This disc closes the rear of a traction motor, holds the rotor's rear bearing and carries a spring-applied brake.

- Motor housing: 108 mm outside, 70.05 mm bore. Six M5 tie screws on a 94 mm circle come through from the brake's side.
- Bearing: 32 mm outside, 9 mm wide. It must slide endways under a wave washer 1.6 mm high with 50 N of preload. The bearing's inner side is flush with the shield's inner end, 12 mm from the brake's face.
- Brake: its lining, 62 mm across, rubs directly on the shield's outer face. Three M4 screws on a 72 mm circle hold it; torque 4 N m.
- A dust cover with a flat gasket, 89 to 108 mm across, seals on the same face with four M4 screws on a 98 mm circle, 60 and 120 degrees to either side of one brake screw. The nearest tie screws are 30 degrees from that brake screw.
- The rotor shaft passes through, 15 mm at most.
- 150 a year.

Because the brake's lining runs on this part, it is steel and not aluminium, which would score. I turn it from C45: a 9 mm flange of 108 mm and a 3 mm spigot of 70 mm that centres it in the housing.

The spigot and the bearing's seat are cut in one clamping, which keeps the rotor concentric. The seat is 32.02 mm, so the bearing can slide. It is 10.6 mm deep, exactly bearing plus washer, and ends in a 1.4 mm lip with a 26.5 mm hole.

The tie screws lie under the gasket, so their 5 mm heads are sunk 5.2 mm and the sealing face stays flat.

Half of the brake's 4 N m goes straight into the friction face; the other half, through the armature, puts only 18.5 N across each of its three screws. All M4 holes are tapped through the flange. The brake's three, 36 mm from the axis, also nick the spigot, 1 mm deep and 3.4 mm wide. It still centres on the other 95% of its round, but the nicks must be deburred, as it has only 0.05 mm of play in the housing.

The part in CadQuery (millimetres):

```python
"""End shield. Its outer face is the brake's friction face."""

import math
import cadquery as cq

DRIVE_D = 108
DRIVE_PCD = 94
BRAKE_PCD = 72
COVER_PCD = 98
HEAD_SINK = 5.2
END_SHIELD = [(70, 3), (DRIVE_D, 12)], [(32.02, 10.6), (26.5, 12)]  # the bearing slides, against a wave washer


def ring_of(pcd, count, start=0):
    return [(pcd / 2 * math.cos(a), pcd / 2 * math.sin(a)) for a in (math.radians(start + 360 * k / count) for k in range(count))]


TIE_SCREWS = ring_of(DRIVE_PCD, 6, 30)
COVER_BOSSES = ring_of(COVER_PCD, 2, 60) + ring_of(COVER_PCD, 2, 120)

(spigot_d, step), (rim_d, top) = END_SHIELD[0]
(seat_d, seat_depth), (bore_d, _) = END_SHIELD[1]
spigot_r, rim_r, seat_r, bore_r = spigot_d / 2, rim_d / 2, seat_d / 2, bore_d / 2
edge = 0.5

# r, z around the half section. Free corners are chamfered.
half_section = [
    (spigot_r - edge, 0),
    (spigot_r, edge),
    (spigot_r, step),
    (rim_r - edge, step),
    (rim_r, step + edge),
    (rim_r, top - edge),
    (rim_r - edge, top),
    (bore_r + edge, top),
    (bore_r, top - edge),
    (bore_r, seat_depth + edge),
    (bore_r + edge, seat_depth),
    (seat_r, seat_depth),
    (seat_r, edge),
    (seat_r + edge, 0),
]

shield = (
    cq.Workplane("XZ")
    .polyline(half_section)
    .close()
    .revolve(360, (0, 0), (0, 1))
    .faces(">Z")
    .workplane(origin=(0, 0, top))
    .pushPoints(TIE_SCREWS)
    .cboreHole(5.5, 10, HEAD_SINK)
    .faces(">Z")
    .workplane(origin=(0, 0, top))
    .pushPoints(ring_of(BRAKE_PCD, 3) + COVER_BOSSES)
    .hole(4)
)

result = shield
```
